An upright servo has to be mounted over the reducer that turns a robot's gripper. Heights count from the machined top of the wrist's floor. The reducer lies below it and offers a centring bore of 116 mm, from 3.5 to 8 mm down; the floor's own bore is 124 mm, with an O-ring at its upper edge and four M6 threads on a 144 mm circle, within a flat 164 mm across. The servo's face must lie 54 mm up, so that its input gear meets the reducer. The servo is 80 mm square, with a 70 mm spigot 3 mm long, four M6 screws on a 90 mm circle and a 73 x 1.5 O-ring. Its gear must line up with the reducer, and grease must go in from above with the servo in place. 120 a year.

Alignment of gear and reducer decides this part. I turn it from C45 hollow bar and cut the lower nose and the servo's bore in one chucking, so that they share an axis. The nose is 115.98 mm, 0.02 mm under the reducer's bore, and alone centres the piece. The step above it is 123.5 mm: it only backs the O-ring and mustn't compete with the nose.

The foot is 160 mm across and 12 mm thick, with four 6.6 mm holes. Above it a 112 mm neck rises to 54 mm and leaves room for the screw heads and a key. The 70 mm bore runs right through, so the gear goes in with the servo. The servo's O-ring lies in a groove in the top face, which lets the bore grip the short spigot up to its root.

Grease enters by an M8 x 1 port at 48.5 mm radius, just outside the servo's 40 mm half width. A slanting 5 mm hole leads it into the bore.

The model, in FreeCAD:

```python
"""Tool adapter."""

import math
import FreeCAD as App
import Part
from FreeCAD import Vector

SLIP = 0.02
STEP_SLIP = 0.5  # off a step that only backs an O-ring
CORD, GLAND_WIDTH, GLAND_DEPTH = 3, 4, 2.3  # O-rings and their recesses
CLEAR = {3: 3.4, 4: 4.5, 5: 5.5, 6: 6.6, 8: 9, 10: 11, 12: 13.5, 16: 17.5, 20: 22}
PITCH = {3: 0.5, 4: 0.7, 5: 0.8, 6: 1, 8: 1.25, 10: 1.5, 12: 1.75, 16: 2}
TAP_DRILL = {3: 2.5, 4: 3.3, 5: 4.2, 6: 5, 8: 6.8, 10: 8.5, 12: 10.2, 16: 14}
VENT = 5
GREASE, GREASE_PITCH = 8, 1  # taper plugs DIN 906 M8 x 1
INLET_SLOPE = 20  # of the drilling from a grease inlet into an adapter's bore
TOOL_NOSE = (116, 7.5)
TOOL_INLET = (48.5, 90, 34)
TOOL_SPIGOT = 124
TOOL_CIRCLE = 144
TOOL_ADAPTER_D, TOOL_ADAPTER_FOOT, TOOL_ADAPTER_NECK, TOOL_ADAPTER_H, TOOL_ADAPTER_STEP = 160, 12, 112, 54, 3
TOOL_SERVO = dict(frame=80, flange=10, spigot=70, circle=90, screw=6, web=8, shaft=19, reach=35, key=(6, 6, 22), keyway=(3.5, 2.8), cap=74, cap_length=45, power=18, signal=14,
                  bearing=(25, 37, 7), length=140, spigot_t=3, o_ring=(73, 1.5))
SERVO_LEAD = 0.5


def polar(radius, angle):
    return radius * math.cos(math.radians(angle)), radius * math.sin(math.radians(angle))


def around(circle, count, first=0):
    return [polar(circle / 2, first + 360 * k / count) for k in range(count)]


def bore(shape, d, z0, z1, at=((0, 0),)):
    for x, y in at:
        shape = shape.cut(Part.makeCylinder(d / 2, abs(z1 - z0), Vector(x, y, min(z0, z1))))
    return shape


def blind_thread(shape, size, mouth, end, at=((0, 0),)):
    """A tapped hole whose drill goes three pitches deeper."""
    shape = bore(shape, size, mouth, end, at)
    return bore(shape, TAP_DRILL[size], end, end + math.copysign(3 * PITCH[size], end - mouth), at)


def grease_port(shape, mouth, end, at=((0, 0),)):
    shape = bore(shape, GREASE, mouth, mouth + math.copysign(10, end - mouth), at)
    return bore(shape, GREASE - GREASE_PITCH, mouth, end, at)


def inlet_drilling(radius, angle, height):
    """It runs from the foot of an inlet, up across the adapter's bore and over the far rim."""
    run, rise = polar(1, INLET_SLOPE)
    return Part.makeCylinder(VENT / 2, radius, Vector(*polar(radius, angle), height), Vector(*polar(-run, angle), rise))


def grease_inlet(shape, top, radius, angle, height):
    shape = grease_port(shape, top, height - 5, [polar(radius, angle)])
    return shape.cut(inlet_drilling(radius, angle, height))


def gland(cord):
    """Width and depth of an O-ring's groove."""
    return GLAND_WIDTH * cord / CORD, GLAND_DEPTH * cord / CORD


def servo_groove(shape, s, face):
    """A servo's O-ring lies in the face of its seat, so that the bore comes up to the face and centres the short spigot."""
    d, cord = s["o_ring"]
    width, depth = gland(cord)
    return shape.cut(spin([(d + 2 * width, face - depth, face)], [(d, face - depth, face)], 0))


def half_section(outside, inside, lead):
    """The section of a turned piece from its steps, (diameter, from z, to z), with every outer corner chamfered."""
    points = [Vector(d / 2, 0, z) for d, *ends in outside for z in ends]
    points += [Vector(d / 2, 0, z) for d, *ends in inside[::-1] for z in ends[::-1]]
    outline = []
    for a, b, c in zip(points[-1:] + points, points, points[1:] + points[:1]):
        u, v = a - b, c - b
        size = min(lead, u.Length / 3, v.Length / 3)
        if size > 0.2 and u.cross(v).y > 0:
            outline += [b + u * (size / u.Length), b + v * (size / v.Length)]
        else:
            outline.append(b)
    return Part.Face(Part.makePolygon(outline + outline[:1]))


def spin(outside, inside, lead):
    return half_section(outside, inside, lead).revolve(Vector(0, 0, 0), Vector(0, 0, 1), 360)


SMALL_SCREWS = around(TOOL_SERVO["circle"], 4, 45)
TOOL_ADAPTER_SCREWS = around(TOOL_CIRCLE, 4, 45)

(nose, reach), step, top = TOOL_NOSE, TOOL_ADAPTER_STEP, TOOL_ADAPTER_H
part = spin([(nose - SLIP, -reach, -step), (TOOL_SPIGOT - STEP_SLIP, -step, 0), (TOOL_ADAPTER_D, 0, TOOL_ADAPTER_FOOT), (TOOL_ADAPTER_NECK, TOOL_ADAPTER_FOOT, top)],
            [(TOOL_SERVO["spigot"], -reach, top)], SERVO_LEAD)
part = servo_groove(part, TOOL_SERVO, top)
part = bore(part, CLEAR[6], 0, TOOL_ADAPTER_FOOT, TOOL_ADAPTER_SCREWS)
part = blind_thread(part, 6, top, top - 14, SMALL_SCREWS)
part = grease_inlet(part, top, *TOOL_INLET)

result = part.removeSplitter()
Part.show(result)
```
